Needed: 200,000 a year of the screw that locks an iron collar onto zinc-coated steel conduit and makes the electrical bond. Two go in each collar.

From the collar's axis, the threaded No. 10-24 hole runs from 11 mm, at the socket's wall, out to 15.75 at a rough cast face. The conduit's surface lies between 10.0 and 10.8, depending on its type. Allow at least 0.5 mm beyond that for the bite. For shipping, the screw is backed out until it clears the socket, and must stay in its hole.

The installer has a flat screwdriver with a blade about 1 mm thick and tightens to 4 N·m, which gives some 4.1 kN of thrust. The screw has to break through the zinc and hold against pull. It is used indoors, and nothing limits the room outside the collar.

The point must be harder than the conduit, so this is a boron steel screw, cold headed, thread rolled, hardened and zinc plated. The tip is a cup 0.4 mm deep with a rim from 3.0 to 3.6 mm across. On that 3.1 mm², 4.1 kN makes about 1,300 MPa, which cuts through zinc into mild steel.

Length under the head is 8.7 mm. With the tip at 10.0 the head stands 2.95 off the cast face. Take away one unthreaded pitch under the head, and 1.9 remains for the bite. Backed out to 11.9, the screw still has about three turns in the hole.

With free room outside, I use a 10 mm head, 3 high. Its slot is 1.4 wide and 1.6 deep, and the long blade contact carries 4 N·m with far less force than a slot in the 4.8 mm shank would.

CAD program (FreeCAD, mm):

```python
"""Set screw. Its cup point bites into the conduit."""

import math

import FreeCAD as App
import Part
from FreeCAD import Vector

NO_10 = 4.83
HEAD_D, HEAD_H, HEAD_CROWN, HEAD_ROUND, HEAD_EDGE = 10, 3, 0.8, 1, 0.4
SLOT_W, SLOT_H = 1.4, 1.6
POINT_D, CUP_D, CUP_H = 3.6, 3, 0.4
SET_L = 8.7  # 11/32 in


def on_arc(centre, radius, angle):
    """The point of an arc in the XZ plane at an angle (radians) from +z towards +x."""
    return centre + Vector(radius * math.sin(angle), 0, radius * math.cos(angle))


def make_head_section():
    """Half of a No. 10 binding head, its bearing face on z = 0."""
    head_r = HEAD_D / 2

    # The crown is centred on the axis; the round touches it and the side
    crown_r = (head_r**2 + HEAD_CROWN**2) / (2 * HEAD_CROWN)
    crown_c = Vector(0, 0, HEAD_H - crown_r)
    angle = math.asin((head_r - HEAD_ROUND) / (crown_r - HEAD_ROUND))
    round_c = on_arc(crown_c, crown_r - HEAD_ROUND, angle)
    edge_c = Vector(head_r - HEAD_EDGE, 0, HEAD_EDGE)

    origin = Vector(0, 0, 0)
    top = Vector(0, 0, HEAD_H)
    edge_start = Vector(head_r - HEAD_EDGE, 0, 0)
    edge_end = Vector(head_r, 0, HEAD_EDGE)
    round_start = Vector(head_r, 0, round_c.z)
    round_end = on_arc(crown_c, crown_r, angle)

    curves = [
        Part.LineSegment(origin, edge_start),
        Part.Arc(edge_start, on_arc(edge_c, HEAD_EDGE, math.radians(135)), edge_end),
        Part.LineSegment(edge_end, round_start),
        Part.Arc(round_start, on_arc(round_c, HEAD_ROUND, (angle + math.pi / 2) / 2), round_end),
        Part.Arc(round_end, on_arc(crown_c, crown_r, angle / 2), top),
        Part.LineSegment(top, origin),
    ]
    return Part.Face(Part.Wire([curve.toShape() for curve in curves]))


def make_screw(*tip):
    """A slotted No. 10-24 screw; tip is the half outline of its end, from the axis out to the thread."""
    outline = [(0, 0), *tip, (NO_10 / 2, 0), (0, 0)]
    shank_section = Part.Face(Part.makePolygon([Vector(x, 0, z) for x, z in outline]))

    axis = Vector(0, 0, 1)
    head = make_head_section().revolve(Vector(0, 0, 0), axis, 360)
    shank = shank_section.revolve(Vector(0, 0, 0), axis, 360)
    slot = Part.makeBox(2 * HEAD_D, SLOT_W, 2 * SLOT_H, Vector(-HEAD_D, -SLOT_W / 2, HEAD_H - SLOT_H))
    return head.fuse(shank).removeSplitter().cut(slot)


r, point = NO_10 / 2, POINT_D / 2

result = make_screw((0, CUP_H - SET_L), (CUP_D / 2, -SET_L), (point, -SET_L), (r, r - point - SET_L))
Part.show(result)
```
